A track is tensioned by a screw that pushes a sliding plate along the mower's side plate. This part guides the slider and is the fixed point that the screw works against.

Datum: inner face of the side plate, z positive outward through it.

- Side plate: 4.76 mm thick, with a 6.2 mm hole for this part. An M6 self-locking nut goes on from outside.
- Slider: 2.66 mm thick, lying on the inner face. Its slot is 12.4 mm wide and 28 mm long overall. It must slide 8 mm each way and may not lift off.
- Tension screw: M6 × 1, parallel to the plate and along the slot, its axis at z = -15 mm. It turns in this part's thread.
- Force along the screw: 200 N while adjusting, 410 N if the slider's clamp slips.
- Damp, with some dirt.
- Needed: 40,000 a year.

Everything but the screw's thread is round about one axis, so the post is turned from free-cutting steel bar, then cross-drilled and tapped in a jig. Zinc plating deals with the damp.

The neck is 12 mm across. In a slot 28 mm long it leaves (28 - 12) / 2 = 8 mm each way, so the slot's ends are the stops. It is 2.86 mm long, which gives the slider 0.2 mm of play when the nut is tight. The 17 mm body overlaps the slot by 2.3 mm a side and keeps the slider down.

The M6 cross thread runs through the full 17 mm, with 5.5 mm of steel on either side. The body ends at z = -23, 5 mm past the thread.

At 410 N the screw tips the post with 410 × 15 = 6.2 N m. About the neck's edge, 5.7 mm out, the nut must hold some 1.1 kN, which an M6 stud carries easily. The stud is 14 mm long, for plate and nut.

The part in build123d (millimetres):

```python
"""Jack post. Guides the slider, and is the jack screw's nut; z = 0 bears on the side plate."""

import math
from build123d import *

SLIDER_T = 2.66
PLAY = 0.2
POST_NECK = 12
JACK_OFF = 15


def profile(points):
    """A half section (r, z) to revolve."""
    return Face(Wire.make_polygon([(r, 0, z) for r, z in points]))


def post(root, tip, d, draft=0.6):
    """A boss or core pin along z that is d across at its tip."""
    lean = abs(tip - root) * math.tan(math.radians(draft))
    return Solid.revolve(profile([(0, root), (d / 2 + lean, root), (d / 2, tip), (0, tip)]), 360, Axis.Z)


def rod(start, end, d):
    return post(start, end, d, 0)


POST_BODY, POST_END, POST_STUD, POST_STEP = 17, -23, 14, -SLIDER_T - PLAY
POST_SIDE = [(POST_BODY / 2 - 0.5, POST_END), (POST_BODY / 2, POST_END + 0.5), (POST_BODY / 2, POST_STEP), (POST_NECK / 2, POST_STEP), (POST_NECK / 2, -0.3), (POST_NECK / 2 - 0.3, 0), (3, 0), (3, POST_STUD - 0.6), (2.4, POST_STUD)]

r = POST_BODY / 2
with BuildPart() as p:
    revolve(profile([(0, POST_END), *POST_SIDE, (0, POST_STUD)]), Axis.Z)
    with Locations(Plane((0, 0, -JACK_OFF), z_dir=(0, 1, 0))):
        add(rod(-r, r, 6), mode=Mode.SUBTRACT)

result = p.part
```
